The hose of a pool cleaner plugs on to this tube, which turns in a nut on the cleaner. Stations are in mm up the common axis.

- Nut: a bore of 33.4 mm at 164, widening to 33.9 mm at 185.5, then a cup, 39.8 mm widening to 40.5 mm at its end at 212.
- A 1.5 mm washer, 36.4 mm outside, lies on the cup's floor, and another under the nut.
- A retainer snaps on from below. Its bore is 33.1 mm, with a bead of 31.9 mm from 155 to 156.5, square on its lower side. It takes the hose pull of 100 N.
- Inside runs a fixed 24 mm tube, up to 345. Pips on it, 26 mm across, at 329, centre it in this part. The gap between the tubes must stay open, as it carries suction to a valve.
- Hose: push-on cuff, nominal 32 mm.
- The tube turns endlessly and must not bind on sand.
- Sun and chlorine; 30,000 a year.

Most of this tube stands in the sun, so it is an ASA injection moulding, parted along its length, with a core from each end.

The spigot tapers from 32.4 to 31.2 mm over 37 mm and wedges in the cuff. Below it the tube is 33 mm outside, with two 40 mm beads. The bore is 26.4 mm under the spigot, a close fit on the pips, and widens downward for draft. The gap round the inner tube is 95 mm² at its tightest, pips aside.

In the nut's cup, a 3 mm flange runs over the washer and takes push. A 40 mm journal, 5 mm long, closes the mouth of the cup and steadies the tube there. Both have rounded edges.

The groove for the retainer is 0.6 mm deep, square on its lower side and sloped on the other. At 100 N its face carries 1.8 MPa. The wall under it is about 1 mm, or 97 mm² in section, and sees 1 MPa.

The model, in CadQuery:

```python
"""Outer tube."""

import math
import cadquery as cq

PLAY = 0.3  # a side, off the nominal 40 mm of the cup; over 0.2 is left there, so that sand washes out
DRAFT = 0.6
SLOPE = math.tan(math.radians(DRAFT))
LEAD = 0.5  # lead-in chamfers
S_THREAD = 164
S_NUT = 182.5
S_GRIP = 212
S_SPIGOT = 335
S_TIP = 372
OUTER_D, SPIGOT_D, SPIGOT_TIP_D = 33, 32.4, 31.2  # the spigot wedges in the cuff of a 32 mm sectional cleaner hose
OUTER_BORE = 26.4
BEAD_D, BEAD_W, S_BEADS = 40, 3.6, (242, 249.5)
GRIP_BORE = 40
WASHER_T = 1.5
NUT_FLOOR = 3
TUBE_FLANGE_T = 3
S_TAIL, S_SNAP, SNAP = 152, 156, 0.6
END_PLAY = 0.4


def turned(*points):
    """A half section (radius, height) to revolve; a third number rounds that corner."""
    outline = [p[:2] for p in points]
    half = cq.Sketch().polygon(outline + outline[:1])
    for r, z, radius in (p for p in points if len(p) == 3):
        half.reset().vertices(cq.selectors.NearestToPointSelector((r, z, 0))).fillet(radius)
    return half.reset()


S_WASHERS = (S_THREAD - WASHER_T, S_NUT + NUT_FLOOR + END_PLAY / 2)  # as they lie when the hose pulls
OUTER_TAIL_R = OUTER_BORE / 2 + (S_SPIGOT - S_TAIL) * SLOPE * 0.9

r, flange, s_flange = OUTER_D / 2, GRIP_BORE / 2 - PLAY, S_WASHERS[1] + WASHER_T + END_PLAY / 2
collar = lambda s, top, t, edge: ((r, s), (top, s + 0.3, edge), (top, s + t - 0.3, edge), (r, s + t))
half = turned((OUTER_TAIL_R, S_TAIL), (r - LEAD, S_TAIL), (r, S_TAIL + 1.5),
              (r, S_SNAP - 1), (r - SNAP, S_SNAP - 1), (r - SNAP, S_SNAP + 0.5), (r, S_SNAP + 2),  # groove for the retainer
              *collar(s_flange, flange, TUBE_FLANGE_T, LEAD),  # thrust flange
              *collar(S_GRIP - 2.5, GRIP_BORE / 2, TUBE_FLANGE_T + 2, LEAD),  # the upper journal, which closes the top of the nut
              *[p for s in S_BEADS for p in collar(s - BEAD_W / 2, BEAD_D / 2, BEAD_W, 1.4)],
              (r, S_SPIGOT - LEAD), (SPIGOT_D / 2, S_SPIGOT), (SPIGOT_TIP_D / 2, S_TIP, 1),
              (OUTER_BORE / 2 + (S_TIP - S_SPIGOT) * SLOPE, S_TIP), (OUTER_BORE / 2, S_SPIGOT))
tube = cq.Workplane("XZ").placeSketch(half).revolve(360, (0, 0, 0), (0, 1, 0))

result = tube
```
